When one side of the carrier rocks to the end of its travel, a rubber buffer meets the cargo box. This bracket carries the buffer.

It is welded to the inboard face of a steel frame tube, 30 mm high. Take that face and the tube's top edge as datum. The buffer is 30 mm across and stands upright on an M8 stud, 20 mm long, with its seat level with the tube's top edge and its axis 29 mm out from the face. A lock nut, 13 mm across flats, goes on from below and must take a socket. The box's rail passes above the buffer; below, the space is open.

Worst load: one wheel hangs free and the other carries that side's 5.2 kN, 695 mm from the pivot. The buffer is 313 mm from the pivot, so it gets 11.5 kN, straight down. Mud must not collect around the nut. Four per machine, 800 a year.

A short cantilever with a nut hidden underneath points to a channel turned open side down. Its back gives the buffer a flat seat, its flanges give depth, and mud falls out below. I saw it from 44 x 30 mm S235 channel with 4 mm walls, so the flanges match the height of the tube they are welded to.

At the tube the moment is 11.5 kN x 29 mm = 333 N m. The section has about 1,680 mm³ at the flange tips, so the stress is 198 MPa, where S235 yields at 235. That margin is small, but the load is the very limit, with one wheel carrying the whole side. The 4 mm back may also dish a little under the buffer then, which is to be tested.

The piece is 45 mm long, which leaves 16 mm beyond the stud's axis. One 9 mm hole takes the stud, and 36 mm between the flanges leaves room for the socket.

The part in FreeCAD (millimetres):

```python
"""Stop bracket. A short channel under the box rail, for a buffer. Z runs inboard from the tube's face, and Y down from the tube's top edge"""

import FreeCAD as App
import Part
from FreeCAD import Vector

THIN = 1
CLEAR = {3: 3.4, 4: 4.5, 5: 5.5, 6: 6.6, 8: 9, 10: 11}
BED_Y = 405
BOX_TUBE = 30
BOX_IN_Y = BED_Y + THIN
BOX_MID_Y = BOX_IN_Y + BOX_TUBE / 2
FRAME_Y = 450
CAGE = 30
STOP_CHANNEL = (44, CAGE, 4, FRAME_Y - BED_Y)  # a sawn bar's section and length
w, h, wall, length = STOP_CHANNEL
STOP_HOLE = (Vector(0, 0, FRAME_Y - BOX_MID_Y), Vector(0, 1, 0), CLEAR[8], wall)

point, way, d, depth = STOP_HOLE
bar = Part.makeBox(w, h, length, Vector(-w / 2, 0, 0))
bar = bar.cut(Part.makeBox(w - 2 * wall, h, length, Vector(wall - w / 2, wall, 0)))
bar = bar.cut(Part.makeCylinder(d / 2, depth, point, way))

result = bar
Part.show(result)
```
